One of the 100 sheets that make up a motor's 50 mm stator stack. All sizes are from the shaft axis.

- Inside: a six-pole magnet rotor, 59 mm across, at up to 4,000 rpm. It sets up 0.65 T in a 0.5 mm gap, and each pole covers 28 mm of the bore.
- Winding: 18 coils of 16 turns, each turn two 0.85 mm copper wires; one coil side to a slot, wires laid in from the bore
- Outside: an aluminium housing bored 102 H7. The stack must stay tight up to 130 °C under 10 N m; the housing outgrows it by 0.00116 mm per kelvin.
- All sheets must line up in the stack and with the winding.
- Yearly need: 800,000

Eighteen coils have 36 sides, hence 36 slots. With a 60 mm bore the slot pitch is 5.24 mm, so a 2.7 mm tooth carries 0.65 × 5.24 / 2.7 = 1.26 T. Half a pole's flux returns through the 7 mm yoke at about 1.3 T. Both are comfortable for M400-50A sheet, 0.5 mm thick.

The teeth have parallel flanks, so the slots widen outwards. Each has about 50 mm² for 18 mm² of copper and its insulation. A 1.8 mm mouth lets the wires in.

The outside is 102.2 mm, at least 0.165 mm over the housing's bore. Warming by 110 K takes 0.128 mm of that, so the stack stays tight. One notch, 3 mm wide and 1.9 mm deep, lines up the sheets. It lies behind a tooth. At 800,000 a year a progressive die is the clear choice.

The model, in CadQuery:

```python
"""Stator lamination."""

import math
import cadquery as cq

SHEET = 0.5
STATOR_D, STATOR_BORE, SHRINK_FIT = 102, 60, 0.2
NOTCH_W, NOTCH_DEPTH = 3, 1.8  # clocks the sheets for stacking, winding and shrinking in
SLOTS, TOOTH, SLOT_MOUTH, SLOT_FROM, SLOT_TO, SLOT_R = 36, 2.7, 1.8, 31, 44, 0.75
SLOT_PITCH = 360 / SLOTS


def slope(degrees):
    return math.tan(math.radians(degrees))


def mirrored(corners):
    """One side of a slot or notch and its mirror image, as one outline."""
    return [(u, -v) for u, v in corners] + list(reversed(corners))


def slot_half(radius, slots=SLOTS, tooth=TOOTH):
    """Half the width of a slot between teeth with parallel flanks."""
    return radius * slope(180 / slots) - tooth / 2 / math.cos(math.pi / slots)


STATOR_SLOT = mirrored([(STATOR_BORE / 2 - 1, SLOT_MOUTH / 2), (SLOT_FROM, SLOT_MOUTH / 2), (SLOT_FROM, slot_half(SLOT_FROM)), (SLOT_TO, slot_half(SLOT_TO))])
STATOR_NOTCH = mirrored([(STATOR_D / 2 - NOTCH_DEPTH, NOTCH_W / 2), (STATOR_D / 2 + 0.5, NOTCH_W / 2)])

slot = cq.Workplane("XY").polyline(STATOR_SLOT).close().extrude(SHEET).edges("|Z and >X").fillet(SLOT_R)
slots = (
    cq.Workplane("XY")
    .polarArray(0, SLOT_PITCH / 2, 360, SLOTS)
    .eachpoint(lambda loc: slot.val().moved(loc))
)
notch = cq.Workplane("XY").polyline(STATOR_NOTCH).close().extrude(SHEET).edges("|Z and <X").fillet(0.3)

lamination = (
    cq.Workplane("XY")
    .circle((STATOR_D + SHRINK_FIT) / 2)
    .circle(STATOR_BORE / 2)
    .extrude(SHEET)
    .cut(slots)
    .cut(notch)
)

result = lamination
```
